The battery bay of a tracked robot stands on its welded steel tail. This part ties the tail's walls together at the top and carries the bay. Datum: the rear face of the hull, on the robot's middle line.

- Side walls 8 mm thick, outer faces 370 mm apart.
- Front plate from 0 to 10 mm, cross plate from 85 to 95 mm, all flush on top. An end plate stands higher, its face at 469 mm.
- The bay has two feet, 340 mm long across the robot and 30 mm wide, centred at 45 and 443 mm. Each has M8 threads 70 mm to either side, screwed from below.
- During assembly the bay is drawn up to 6 mm forward against the hull before it is tightened.
- Each foot presses with 3 kN when the deck is full.
- Wet and muddy. 40 a year.

The feet stand close to plates that already run across the tail, so a thin flat sheet is enough. I take 5 mm S235, laser-cut. The front foot presses midway between two supports 75 mm apart: 3 kN × 75 / 4 over 340 mm, less two 9 mm slots, gives 42 MPa. The rear foot's line is 26 mm from the end plate, and even as a pure overhang that is 55 MPa.

The sheet is 362 mm wide and starts 4 mm behind the hull face. That leaves 4 mm of each side wall's edge, and of the front plate's, as a ledge for a fillet weld from above.

The four screw holes are slots, 9 mm wide and 15 mm long, centred on the feet's threads. An M8 screw can move 3.5 mm either way in them, which is less than the bay's 6 mm of travel. So the screws go in only once the bay is drawn against the hull, and the slots take up what the welded parts are out by. A window of 180 × 240 mm between the feet, with 30 mm corners, saves 1.7 kg where nothing rests.

The part in build123d (millimetres):

```python
"""Tail top. The hull's rear face lies at y = 235, and y runs to the rear; the sheet's underside is at z = 335."""

import math
from build123d import *

def grid(xs, ys):
    return [(x, y) for y in ys for x in xs]


def both(spots):
    """The spots and their mirror images across x = 0."""
    return [*spots, *((-x, y, *rest) for x, y, *rest in spots if x)]


CLEAR = {3: 3.4, 4: 4.5, 5: 5.5, 6: 6.6, 8: 9, 10: 11, 12: 13.5, 16: 17.5, 20: 22}  # ISO 273 medium
HULL_X = 185
HULL_REAR = 235
TAIL_END = 704
TAIL_TOP = 335
TAIL_TOP_T = 5
BAY_FOOT_Y = (280, 678)
BAY_SCREW_X = 70
BAY_SCREWS = both(grid((BAY_SCREW_X,), BAY_FOOT_Y))
CUT = Mode.SUBTRACT


def route(corners, closed=False):
    """A wire through corners (x, y) or (x, y, r): r > 0 rounds the corner, r < 0 chamfers it."""
    points, ends, edges = [Vector(c[0], c[1]) for c in corners], [], []
    for k, p in enumerate(points):
        r = corners[k][2] if len(corners[k]) > 2 else 0
        back, on = (points[k - 1] - p).normalized(), (points[(k + 1) % len(points)] - p).normalized()
        half = math.acos(max(-1, back.dot(on))) / 2
        leg = r / math.tan(half) if r > 0 else -r
        ends.append((p + back * leg, p + on * leg))
        if k and (ends[k - 1][1] - ends[k][0]).length > 1e-6:
            edges.append(Edge.make_line(ends[k - 1][1], ends[k][0]))
        if r > 0:
            edges.append(Edge.make_three_point_arc(ends[k][0], p + (back + on).normalized() * (r / math.sin(half) - r), ends[k][1]))
        elif r < 0:
            edges.append(Edge.make_line(*ends[k]))
    if closed and (ends[-1][1] - ends[0][0]).length > 1e-6:
        edges.append(Edge.make_line(ends[-1][1], ends[0][0]))
    return Wire(edges)


def outline(*corners):
    """The face inside a closed route."""
    area = sum(a[0] * b[1] - a[1] * b[0] for a, b in zip(corners, corners[1:] + corners[:1]))
    face = Face(route(corners if area > 0 else corners[::-1], closed=True))
    return face if face.normal_at().Z > 0 else -face


def panel(x0, x1, y0, y1, r=0):
    return outline((x0, y0, r), (x1, y0, r), (x1, y1, r), (x0, y1, r))


with BuildPart() as plate:
    with BuildSketch(Plane.XY.offset(TAIL_TOP)):
        add(panel(-HULL_X + 4, HULL_X - 4, HULL_REAR + 4, TAIL_END, 2))
        add(panel(-90, 90, 420, 660, 30), mode=CUT)
        with Locations(*BAY_SCREWS):
            SlotCenterToCenter(6, CLEAR[8], rotation=90, mode=CUT)  # long in y: the bay's place against the hull may vary by 3.5 either way
    extrude(amount=TAIL_TOP_T)

result = plate.part
```
